Behind each tailplane half we need a member that closes the box and holds the elevator's hinges. Datum is the hinge axis, at mid-height of the tailplane. The skins are 592 mm long; their inside faces are about 30 mm apart 28 mm ahead of the axis and about 28 apart 16 mm ahead. The ribs end 28 mm ahead. The elevator's round nose has a radius of 13. Three hinges have 6 mm round shanks, which point forward from the axis and reach 44 mm ahead; they sit 50, 230 and 540 mm from the inner end. The elevator's push rod can load the middle one with up to 135 N along its shank. Expect damp salt air. One part for left and right, please: eight a year.

Spruce is light, glues well to skins and shanks, and comes as strip, so the part is a bevelled strip sawn to 592 mm, drilled, and painted except where it is glued: top, bottom and holes stay bare wood.

It is 12 mm thick. The front face meets the ribs, and the back stops 16 mm ahead of the axis, 3 mm clear of the elevator's nose. Top and bottom are bevelled to the skins' taper, with 0.1 mm left for glue, so both skins bond over the full thickness.

The hinge holes are 6.1 mm and go right through. Each shank then has π × 6 × 12 = 226 mm² of glue, and 135 N shears it with only 0.6 MPa. The shank's end sticks out ahead of the strip, which does no harm in the hollow tailplane.

The section is symmetrical about the hinge axis, so turning the strip over makes it the beam for the other side.

The model, in CadQuery:

```python
"""Tail beam, drawn at its place in the starboard tailplane: x outboard from the aircraft's centre plane, y forward, z up.
The hinge axis lies at y = -1715, z = 671, and the beam's inner end at x = 60."""

import math
import cadquery as cq

GLUE = 0.1

TAIL = (-1525, 671, 313, 0.12, 0, 0)


def foil_point(foil, s, wall=0.0):
    """(y, z) at s, which runs from -1 (trailing edge, below) over 0 (nose) to 1."""
    y, z, chord, thick, camber, incidence = foil

    def at(s):
        x = s * s
        half = 5 * thick * (0.2969 * abs(s) - 0.126 * x - 0.3516 * x ** 2 + 0.2843 * x ** 3 - 0.1015 * x ** 4)
        mean = camber * ((0.8 * x - x * x) / 0.16 if x < 0.4 else (0.2 + 0.8 * x - x * x) / 0.36)
        return cq.Vector(y - x * chord, z + chord * (mean - x * math.tan(math.radians(incidence)) + math.copysign(half, s)))
    way = (at(s + 1e-5) - at(s - 1e-5)).normalized()
    return at(s) + cq.Vector(-way.y, way.x) * wall


def foil_z(foil, y, side, wall=0.0):
    s = side * math.sqrt((foil[0] - y) / foil[2])
    return foil_point(foil, s - side * (y - foil_point(foil, s, wall).x) / (2 * abs(s) * foil[2]), wall).y


TAIL_SKIN = 1.25
SHANK_D = 6
FIXED_SHANK = 44
TAIL_SKIN_X = (60, 652)
TAIL_BEAM_Y = (-1699, -1687)
ELEVATOR_AXIS = (-1715, 671)
ELEVATOR_HINGES = (110, 290, 600)


def between_skins(foil, wall, y):
    return [(y[0], foil_z(foil, y[0], -1, wall)), (y[1], foil_z(foil, y[1], -1, wall)), (y[1], foil_z(foil, y[1], 1, wall)), (y[0], foil_z(foil, y[0], 1, wall))]


TAIL_BEAM = between_skins(TAIL, TAIL_SKIN + GLUE, TAIL_BEAM_Y)

shanks = (
    cq.Workplane("XZ", origin=(0, *ELEVATOR_AXIS))
    .pushPoints([(x, 0) for x in ELEVATOR_HINGES])
    .circle((SHANK_D + 0.1) / 2)
    .extrude(-(FIXED_SHANK + 2))
)

beam = (
    cq.Workplane("YZ", origin=(TAIL_SKIN_X[0], 0, 0))
    .polyline(TAIL_BEAM)
    .close()
    .extrude(TAIL_SKIN_X[1] - TAIL_SKIN_X[0])
    .cut(shanks)
)

result = beam
```
